A small lid is wanted for the top of an aluminium elbow knuckle on a camera boom. It keeps fingers and cleaning liquid off the leads inside and comes off only for service.

Datum: the link pivot, x toward the link, z up. The knuckle's rim is at z = 40 and the finished top should be at z = 45, level with its neighbour at x = −52. In plan the knuckle runs from there through (−52, 33) and (−65, 33), slopes to (−117, −33), and returns to (−52, −33). The corner at (−65, 33) is rounded at 20 mm, and from x = −82 the edge at y = −33 flares outward in a curve of 8.5 mm radius, to y = −34.8 at x = −87. The other half of the elbow sweeps everything beyond x = −87 at this height. The opening to close lies between x = −61 and −84; it reaches y = −30 on one side and follows the slope, 3 mm inside it, on the other, with corners of 8.5 mm radius. M3 threads, 9 mm deep, are at (−56.5, ±10).

Volume is 300 a year, and a mould would have to pay for itself in the first.

An odd shape needed 300 times a year doesn't earn a mould in one year, so the lid is printed in PA12 and painted to match the knuckle.

It is 5 mm thick and follows the knuckle's outline, with its outer top edges rounded at 4 mm. At x = −87 it is cut off square, where the other half of the elbow needs the space. The edge toward the link is left square too, so that it meets its neighbour without a groove.

A lip 2 mm deep drops into the opening with 0.3 mm of play all round. It locates the lid and makes a longer path for liquid. Inside the lip the underside is hollowed to leave a 2.5 mm skin.

Both screws are countersunk M3 near the link end, so nothing stands up to catch a cloth. The lip keeps the far end from shifting sideways.

The part in build123d (millimetres):

```python
"""Inner lid."""

import math
from collections import namedtuple
from build123d import *

ELBOW = 120
ELBOW_OFFSET = 37
KNUCKLE_W, KNUCKLE_H, KNUCKLE_WALL, EDGE_R, LID_T, LID_RECESS = 66, 90, 3, 4, 5, 2.5
KNUCKLE_TOP = KNUCKLE_H / 2 - LID_T
FLANGE_BACK = -52
ROOM_FRONT = -61
ROOM_R = 8.5
LID_SCREWS = [((FLANGE_BACK + ROOM_FRONT) / 2, y) for y in (-10, 10)]
HINGE_R = 30
HINGE_CLEAR = 33
HINGE_CUT = 38
PITCH = {3: 0.5, 4: 0.7, 5: 0.8, 6: 1, 8: 1.25, 12: 1.75}
CLEAR = {3: 3.4, 4: 4.5, 5: 5.5, 6: 6.6, 8: 9, 12: 13.5}
Z = Vector(0, 0, 1)


def outline(corners):
    """A flat face through corners (x, y), or (x, y, r) where one is rounded."""
    points, turns = [Vector(c[0], c[1]) for c in corners], []
    for k, (corner, p) in enumerate(zip(corners, points)):
        if len(corner) == 2:
            turns.append((p, p))
            continue
        r, a, b = corner[2], (points[k - 1] - p).normalized(), (points[(k + 1) % len(points)] - p).normalized()
        half = math.radians(a.get_angle(b)) / 2
        turns.append((p + a * (r / math.tan(half)), p + (a + b).normalized() * (r / math.sin(half) - r), p + b * (r / math.tan(half))))
    edges = []
    for turn, following in zip(turns, turns[1:] + turns[:1]):
        if len(turn) == 3:
            edges.append(Edge.make_three_point_arc(*turn))
        if (following[0] - turn[-1]).length > 1e-6:
            edges.append(Edge.make_line(turn[-1], following[0]))
    return Face(Wire(edges))


Bore = namedtuple("Bore", "kind at along d depth through sink")


def drilled(at, along, d, depth, through=True, sink=0):
    return Bore("drill", Vector(at), along, d, depth, through, sink)


def sunk(at, along, thread, depth):
    return drilled(at, along, CLEAR[thread], depth, sink=round(2.24 * thread, 2))


def core(hole):
    """Diameter and depth of the drill that goes before a tap or a reamer."""
    if hole.kind == "tap":
        return hole.d - PITCH[hole.d], hole.depth + 3 * PITCH[hole.d] * (not hole.through)
    return round(2 * hole.d) / 2 - (0.15 if hole.d < 10 else 0.25), hole.depth + (not hole.through)


def cut_holes(holes):
    """Cuts a table of holes into the part being built."""
    cutters = []
    for hole in holes:
        past = 0.6 * hole.through
        steps = [(hole.sink / 2, -0.6), (hole.sink / 2, 0), (hole.d / 2, (hole.sink - hole.d) / 2)] if hole.sink else [(hole.d / 2, -0.6 * hole.through)]
        steps.append((hole.d / 2, hole.depth + past))
        if hole.kind in ("tap", "ream") and not hole.through:
            d, depth = core(hole)
            steps += [(d / 2, hole.depth), (d / 2, depth)]
        section = Face(Wire.make_polygon([(r, 0, z) for r, z in [(0, steps[0][1]), *steps, (0, steps[-1][1])]]))
        cutters.append(Solid.revolve(section, 360, Axis.Z).moved(Plane(origin=hole.at, z_dir=hole.along).location))
    add(cutters, mode=Mode.SUBTRACT)


LID_HOLES = [sunk((x, y, KNUCKLE_H / 2), -Z, 3, LID_T) for x, y in LID_SCREWS]


def hinge(side):
    return -ELBOW, side * ELBOW_OFFSET


def elbow_plan(side):
    """Side 1 is the outer half, -1 the inner. The end is cut away so that the elbow also bends backward."""
    r, (x, y) = KNUCKLE_W / 2, hinge(side)
    lean = math.tan(math.radians(HINGE_CUT))
    with BuildSketch() as plan:
        add(outline([(FLANGE_BACK, side * r), (FLANGE_BACK, -side * r), (x + (ELBOW_OFFSET + r) * lean, -side * r, 20), (x + (ELBOW_OFFSET - r) * lean, side * r)]))
        with Locations(Pos(x, y) * Rot(0, 0, 180)):
            Circle(HINGE_R)
        fillet([v for v in plan.vertices() if abs(math.dist((v.X, v.Y), (x, y)) - HINGE_R) < 0.01 and abs(v.Y - y) > 1], ROOM_R)
    return plan.sketch


def elbow_room(side, inset=0):
    t, r = KNUCKLE_WALL + inset, ROOM_R - inset
    w, back = KNUCKLE_W / 2 - t, HINGE_CLEAR + t - ELBOW
    lean, shift = math.tan(math.radians(HINGE_CUT)), t / math.cos(math.radians(HINGE_CUT)) - ELBOW
    front, slope = ROOM_FRONT - inset, lambda x: side * (ELBOW_OFFSET - (x - shift) / lean)
    return outline([(front, side * w, r), (front, slope(front), r), (back, slope(back), r), (back, side * w, r)])


plan = elbow_plan(-1)
room = elbow_room(-1, 2)
lip = elbow_room(-1, 0.3)
square_at = HINGE_CLEAR - ELBOW

with BuildPart() as part:
    with BuildSketch(Plane.XY.offset(KNUCKLE_TOP)):
        add(plan)
    extrude(amount=LID_T)
    fillet([e for e in part.edges().group_by(Axis.Z)[-1] if e.center().X < FLANGE_BACK - 1], EDGE_R)
    if square_at:
        split(bisect_by=Plane.YZ.offset(square_at))
    with BuildSketch(Plane.XY.offset(KNUCKLE_TOP)):
        add(lip)
    extrude(amount=-2)
    with BuildSketch(Plane.XY.offset(KNUCKLE_TOP + LID_RECESS)):
        add(room)
    extrude(amount=-LID_T, mode=Mode.SUBTRACT)
    cut_holes(LID_HOLES)

result = part.part
```
